A spring-loaded detent sits in a round plastic housing, open at the front. We need the part that closes it, keeps the sliding pieces in, and takes a 50 N push from the switch's shaft.

Everything is measured from the shaft axis. The part lies in a recess of 37.3 mm diameter and is clamped between the housing's mouth and bosses of the fixing plate. On the axis it must guide a hub journal of 11 mm diameter and 1.2 mm length; the shaft's 13 mm collar pushes on the front.

Screws of 2.9 mm pass through at (0, ±15.5). Tips of 2.9 mm panel screws may arrive at (±15, 0) and must not be blocked. Two screw heads of 4.2 mm diameter stand beside the part at (-18.7, 6.5) and (18.7, -6.5).

Depth is precious here. The cabinet is dry; 100,000 a year.

Depth is short and the push lands near the middle of a wide opening, so stiffness for thickness decides. Steel at 200 GPa is over thirty times as stiff as glass-filled polyamide at about 6 GPa. A 1 mm plate of DC01 is enough to aim for, and the push is to be tested.

The part is a flat disc of 37 mm diameter, stamped and then zinc plated. The 11.3 mm centre hole gives the journal 0.3 mm of running play. Centre hole and screw holes are pierced in one stroke, so they stay in line.

Four 3.2 mm holes pass the 2.9 mm screws and tips. The narrowest web, outside the holes at ±15.5 mm, is 18.5 - 15.5 - 1.6 = 1.4 mm, more than the sheet's thickness. Two 4.6 mm notches in the rim clear the screw heads, and their corners are rounded to 0.5 mm for the punch.

The part in build123d (millimetres):

```python
"""Stop plate. Closes the detent and takes the shaft's end thrust. Fixing screws and the tips of panel screws pass through."""

from build123d import *

RUN = 0.3
CLEAR = 3.2
PAIR_PITCH = 30
PAIR = [(-PAIR_PITCH / 2, 0), (PAIR_PITCH / 2, 0)]
FIXING_Y = 15.5
FIXINGS = [(0, FIXING_Y), (0, -FIXING_Y)]
TIE_X = 18.7
TIE_Y = 6.5
HOOD_BORE = 4.6
TIES = [(-TIE_X, TIE_Y), (TIE_X, -TIE_Y)]
STOP_PLATE_D, STOP_T = 37, 1
HUB_FRONT = 11


def circles(places, diameter, mode=Mode.ADD):
    with Locations(*places):
        Circle(diameter / 2, mode=mode)


with BuildPart() as plate:
    with BuildSketch() as blank:
        Circle(STOP_PLATE_D / 2)
        circles(TIES, HOOD_BORE, Mode.SUBTRACT)
        fillet([v for v in blank.vertices() if abs(v.Y) > 1], 0.5)
        Circle((HUB_FRONT + RUN) / 2, mode=Mode.SUBTRACT)
        circles(FIXINGS + PAIR, CLEAR, Mode.SUBTRACT)
    extrude(amount=STOP_T)

result = plate.part
```
